The lamp of a reflected-light microscope must light the field seen in the eyepieces, and little beyond it, or stray light washes out the image. This part is the fixed opening that does so.

It mounts on the rear face of a guide block, in a 22 mm bore on the light's axis. Zero is that face, with plus towards the lamp.

- The next lens has a focal length of 66 mm, and its focus lies 5 to 5.5 mm behind the face. The opening's edge belongs there.
- The opening appears in the eyepieces 200 / 66 times as large. The field there is 23 mm; light 10 to 15% more.
- A filter slot crosses the bore from 5.9 mm in front of the face.
- The block's top is 16.5 mm above the axis.

Light leaves the opening within 12° of the axis. The part is never adjusted. 100 a year.

Magnification is 200 / 66 = 3.03. A field of 23 mm needs 7.6 mm; I take 8.5 mm, which lights 25.8 mm, or 12% over.

The part is a flanged plug. Its 21.95 mm spigot reaches 4 mm into the 22 mm bore, which leaves 1.9 mm before the filter slot, and the 0.05 mm of play is for glue. The 26 mm flange seats on the block and is 5.5 mm thick, so its rear end lies in the focus.

There the opening has a land only 0.5 mm long. A long bore would show its wall as a bright ring. In front of the land it widens by a cone to 16 mm. Light spreading at 12° is about 12.5 mm wide where it leaves the spigot, so it touches nothing.

Aluminium bar, turned in one go so that spigot and opening are concentric, then anodised black.

The part in CadQuery (millimetres):

```python
"""Illuminator stop. The field stop of the illuminator"""

import cadquery as cq

BOND = 0.05  # play of a seat that is glued
BEAM_D = 22
LIGHT_STOP_D = 8.5
LIGHT_STOP_Z = (-4, 5.5)
LIGHT_STOP_BORE = 16

(low, high), spigot = LIGHT_STOP_Z, BEAM_D - BOND

result = (
    cq.Workplane("XZ")
    .polyline(
        [
            (LIGHT_STOP_BORE / 2, low),
            (spigot / 2, low),
            (spigot / 2, 0),
            (BEAM_D / 2 + 2, 0),
            (BEAM_D / 2 + 2, high),
            (LIGHT_STOP_D / 2, high),
            (LIGHT_STOP_D / 2, high - 0.5),
            (LIGHT_STOP_BORE / 2, high - 3),
        ]
    )
    .close()
    .revolve(360, (0, 0, 0), (0, 1, 0))
)
```
